- Carries the crank end of a feed screw that lies below the slide it moves. Datum: the screw's axis.
- The slide's end face starts 10 mm above the axis. It has two M5 threads, 33 mm apart, 20 mm above the axis.
- Screw: 10.95 mm journal; a 15 mm flange with a small root radius bears on the plate's inner face. An 18 mm graduated collar bears on the outer face and needs an index that can be seen from above.
- The plate moves between two rails, in a gap 56 mm wide. At the end of the inward travel it must meet a fixed wall whose edge is 9 mm below the axis.
- 300 N along the screw in both directions; oil and chips.
- 5,000 pieces a year.

The bolts can't stand beside the screw, because there is no slide there to hold them. The plate therefore hangs from them and works as a short cantilever.

At the bolt line, 300 x 20 = 6,000 Nmm meets a section of (48 - 11) x 3² / 6 = 55.5 mm³, or 108 MPa. In S235 that suits 3 mm; 2 mm would give about 243 MPa, past yield. The waist is at least 23 mm wide and flows into the 48 mm top with 15 mm radii, so there is no sharp corner where it bends. The 48 mm leaves about 4 mm on each side.

Round the axis the outline has a 12 mm radius, so it overlaps the fixed wall by 3 mm and makes the stop. The plate is stamped, its bore reamed to 11 mm and chamfered 0.5 mm inside to clear the flange's root. A dot 10 mm above the axis is the index. Chrome plating keeps it clean.

The model, in CadQuery:

```python
"""Cross plate, drawn upside down: +y points down in use. Origin: the screw's axis, at the plate's inner face."""

import math

import cadquery as cq

BREAK = 0.5
M5_CLEAR = 5.5
CROSS_BOLTS = 33
CROSS_DROP = 20
JOURNAL_D = 11
PLATE_T, PLATE_R, EAR_R, WAIST_R = 3, 12, 7.5, 15
INDEX_D, INDEX_H, INDEX_AT = 1.5, 0.4, 10  # dot that the dial is read against

# centre of the waist arc, which touches both the round plate and the ear
ear_x = CROSS_BOLTS / 2
to_plate, to_ear = PLATE_R + WAIST_R, EAR_R + WAIST_R
span = math.hypot(ear_x, CROSS_DROP)
along = (to_plate**2 - to_ear**2 + span**2) / (2 * span)
across = math.sqrt(to_plate**2 - along**2)
waist_x = (along * ear_x + across * CROSS_DROP) / span
waist_y = (across * ear_x - along * CROSS_DROP) / span

# where the waist arc meets the plate and the ear
plate_x, plate_y = waist_x * PLATE_R / to_plate, waist_y * PLATE_R / to_plate
touch_x = ear_x + (waist_x - ear_x) * EAR_R / to_ear
touch_y = -CROSS_DROP + (waist_y + CROSS_DROP) * EAR_R / to_ear
foot_y = -CROSS_DROP - EAR_R

result = (
    cq.Workplane("XY")
    .moveTo(-ear_x, foot_y)
    .lineTo(ear_x, foot_y)
    .threePointArc((ear_x + EAR_R, -CROSS_DROP), (touch_x, touch_y))
    .tangentArcPoint((plate_x, plate_y), relative=False)
    .threePointArc((0, PLATE_R), (-plate_x, plate_y))
    .tangentArcPoint((-touch_x, touch_y), relative=False)
    .threePointArc((-ear_x - EAR_R, -CROSS_DROP), (-ear_x, foot_y))
    .close()
    .extrude(PLATE_T)
    .faces(">Z")
    .workplane(origin=(0, -CROSS_DROP, PLATE_T))
    .pushPoints([(-ear_x, 0), (ear_x, 0)])
    .hole(M5_CLEAR)
    # the chamfer clears the root radius of a turned shoulder
    .faces("<Z")
    .workplane(origin=(0, 0, 0))
    .cskHole(JOURNAL_D, JOURNAL_D + 2 * BREAK, 90)
    .faces(">Z")
    .workplane(origin=(0, -INDEX_AT, PLATE_T))
    .circle(INDEX_D / 2)
    .cutBlind(-INDEX_H)
)
```
